Screwed on by hand, this nose of a pipette controller clamps a silicone pipette holder and a disc filter under the case, and comes off to be steamed at 121 °C. Its seat is a flat ring on the case, 33 mm outside; below that seat a male M31 x 1.25 thread stands from 0.3 to 4.1 mm, and the filter, 29 mm across and 4.4 mm thick, goes in from the top and rests on the holder with its underside at 8.6 mm. The holder is a sleeve 33 mm long, 15.8 mm across at the bottom and 18.0 mm near the top, which must be pressed to 32.5 mm, leave its 9.3 mm mouth open to the pipette and push out from below; a 50 N sideways knock at the lower end, some 43 mm down, puts 2.15 N m on the joint (50 N × 0.043 m), and 10,000 are made a year.

Polypropylene bears repeated steam at 121 °C, and moulding it over an unscrewing core gives the internal thread directly. The crests of an M31 x 1.25 thread leave about 29.6 mm, so the 29 mm filter passes. A 34 mm collar keeps 1.5 mm outside the thread between its flutes, and its rim lands on the case's ring.

Under the thread the bore is 29.4 mm. Its floor lies 0.1 mm below the filter, so the clamping force goes into the silicone holder and not into the floor.

The cone has 1.8 mm walls. Its bore narrows from 18.0 to 16.0 mm, which frees the mould core and lets the holder slide out upward. At the end a lip with a 12 mm opening leaves a 2 mm ledge under the holder.

Thirty flutes, up to about 0.5 mm deep, give wet fingers a hold. They start 1.4 mm below the rim, which stays whole, and run out at the collar's lower end, so the mould draws off them.

The part in CadQuery (millimetres):

```python
"""Nosepiece. Screwed home, its rim seats on the case's ring. z = 0 lies 0.1 mm above that seat; the pipette hangs toward -z."""

import cadquery as cq

PLAY = 0.1
COLLAR_D, COLLAR_H, FLUTES, NOSE_L, CONE_D, TIP_D, MOUTH_D, NOSE_WALL = 34, 10, 30, 43, 21.5, 19.5, 12, 1.8
THREAD_D = 31
THREAD_L = 4.2
THREAD_TOP = -0.4
FILTER_D = 29
FILTER_Z = -8.7
HOLDER_Z = NOSE_WALL - NOSE_L


def turned(*points):
    """A solid of revolution about z, from (diameter, z)."""
    return (
        cq.Workplane("XZ")
        .polyline([(d / 2, z) for d, z in points])
        .close()
        .revolve(360, (0, 0, 0), (0, 1, 0))
    )


def cone_bore(z):
    """The inside diameter of the nosepiece's cone."""
    return TIP_D - 2 * NOSE_WALL + (CONE_D - TIP_D) * (z + NOSE_L) / (NOSE_L - COLLAR_H)


floor, runout = FILTER_Z - PLAY, -THREAD_L - 0.3
nose = turned(
    (THREAD_D + 0.4, -PLAY), (COLLAR_D, -PLAY), (COLLAR_D - 0.3, -COLLAR_H), (CONE_D, -COLLAR_H - 0.8),
    (TIP_D, -NOSE_L), (MOUTH_D + 1, -NOSE_L), (MOUTH_D, HOLDER_Z),
    (cone_bore(HOLDER_Z), HOLDER_Z), (cone_bore(floor), floor), (FILTER_D + 0.4, floor),
    (FILTER_D + 0.5, runout), (THREAD_D, runout), (THREAD_D, THREAD_TOP),
)
nose = (
    nose.edges("%CIRCLE")
    .filter(lambda e: e.Center().z < floor - 1 and e.radius() > TIP_D / 2 - PLAY)
    .fillet(1.2)
)

flute = turned((0, -1.5), (1.2, -1.5), (1.9, -2.4), (2.6, -COLLAR_H), (0, -COLLAR_H)).val()
flutes = (
    cq.Workplane("XY")
    .polarArray(COLLAR_D / 2 + 0.6, 0, 360, FLUTES)
    .eachpoint(lambda loc: flute.moved(loc))
)

result = nose.cut(flutes)
```
